A machine's link is fixed to this pin, which swivels in a ball bearing on a moving carriage. z = 0 is the bearing's top face.

- Bearing: double row, bore 5, width 7. Its inner ring is 8.2 across, and a fixed shield starts at 8.5.
- Link: 2 thick, underside at z 1.5, held by one M3 screw from above.
- Below the bearing there is a recess 11 across and 0.8 deep, then one 5.8 across down to 2. Nothing that turns may touch it.
- Load: 270 N sideways in the middle of the link, 40 N downward.
- The pin must not work its way up out of the bearing.
- Dry, indoors; 100 a year.

The head is 8 mm across, so it stands on the inner ring and clears the shield, and 1.5 mm thick to bring the link to its height. The shank is 5.005 mm, a light press in the bore. An E-clip in a groove just under the bearing backs up the press. It is 0.6 mm thick and turns freely in the 0.8 mm recess, and the pin's tip ends 0.5 mm above the floor of the deeper one.

The M3 thread needs more depth than the head has, so it runs 6 mm deep, on into the shank. At the upper row of balls the bending is 270 × 4.25 = 1,150 N mm. The hollow section has about 10.7 mm³, which gives 107 MPa, about half the yield stress of annealed 303. That steel also turns and taps cleanly. Shank, shoulder and head's rim are cut in one chucking, and the head's face and thread follow from the other end.

The model, in build123d:

```python
"""Pivot pin. Its shank is pressed into the pivot bearing and kept by an E-clip; the host's link is screwed onto its head. z = 0 under the head."""

from typing import NamedTuple
from build123d import *

LEAD_IN = 0.3  # chamfer at the mouths of holes
PITCH = {1.6: 0.35, 2: 0.4, 2.5: 0.45, 3: 0.5, 4: 0.7, 5: 0.8}
CLEAR = {2: 2.4, 3: 3.4, 4: 4.5, 5: 5.5}
SINK = {3: (5.8, 3.5), 4: (8, 4.4), 5: (9.5, 5.4)}  # counterbores for ISO 4762 heads: diameter, depth
PIVOT_BEARING = (5, 14, 7)
PIVOT_D, PIVOT_H, PIVOT_TAP = 8, 1.5, 6
PIVOT_PRESS = 0.005
E_CLIP, GROOVE_W, PIVOT_L = (3.2, 7, 0.6), 0.65, 8.5  # DIN 6799: groove, outside, thickness
UP = (0, 0, 1)
STANDING = (Align.CENTER, Align.CENTER, Align.MIN)
HANGING = (Align.CENTER, Align.CENTER, Align.MAX)


class Holes(NamedTuple):
    """Like holes in one face. kind: drill, sink (clearance and counterbore for a screw of size d), tap, ream or bore."""
    name: str
    kind: str
    d: float
    depth: float
    face: tuple
    at: list
    through: bool = False
    well: tuple = ()  # diameter and depth of a flat-bottomed hole that goes before

    @property
    def pilot(self):
        """Diameter and depth of the drill that goes before a tap or reamer."""
        if self.kind == "tap":
            return self.d - PITCH[self.d], self.depth + 2 * PITCH[self.d]
        return round(self.d) - 0.2, self.depth + 0.6


def drill(table):
    """Cuts a table of holes into the part that is being built."""
    for holes in table:
        radius = holes.d / 2
        with Locations(*[Plane(point, z_dir=holes.face) for point in holes.at]):
            if holes.kind == "sink":
                sink_d, sink_depth = SINK[holes.d]
                CounterBoreHole(CLEAR[holes.d] / 2, sink_d / 2, sink_depth, holes.depth)
            else:
                CounterSinkHole(radius, radius + LEAD_IN, holes.depth, 90)
            if holes.well:
                CounterSinkHole(holes.well[0] / 2, holes.well[0] / 2 + LEAD_IN, holes.well[1], 90)
            if holes.kind in ("tap", "ream") and not holes.through:
                Hole(holes.pilot[0] / 2, holes.pilot[1])
            if holes.kind in ("tap", "bore") and holes.through:
                with Locations((0, 0, -holes.depth)):
                    Cone(radius + LEAD_IN, radius, LEAD_IN, align=STANDING, mode=Mode.SUBTRACT)


def ring(bore, outside, width):
    with BuildPart() as part:
        Cylinder(outside / 2, width, align=STANDING)
        Hole(bore / 2)
    return part.part


with BuildPart() as pin:
    Cylinder(PIVOT_D / 2, PIVOT_H, align=STANDING)
    Cylinder((PIVOT_BEARING[0] + PIVOT_PRESS) / 2, PIVOT_L, align=HANGING)
    ends = pin.edges().sort_by(Axis.Z)
    chamfer([ends[0], ends[-1]], LEAD_IN)
    with Locations((0, 0, -PIVOT_BEARING[2] - GROOVE_W)):
        add(ring(E_CLIP[0], PIVOT_D, GROOVE_W), mode=Mode.SUBTRACT)
    drill([Holes("link screw", "tap", 3, PIVOT_TAP, UP, [(0, 0, PIVOT_H)])])

result = pin.part
```
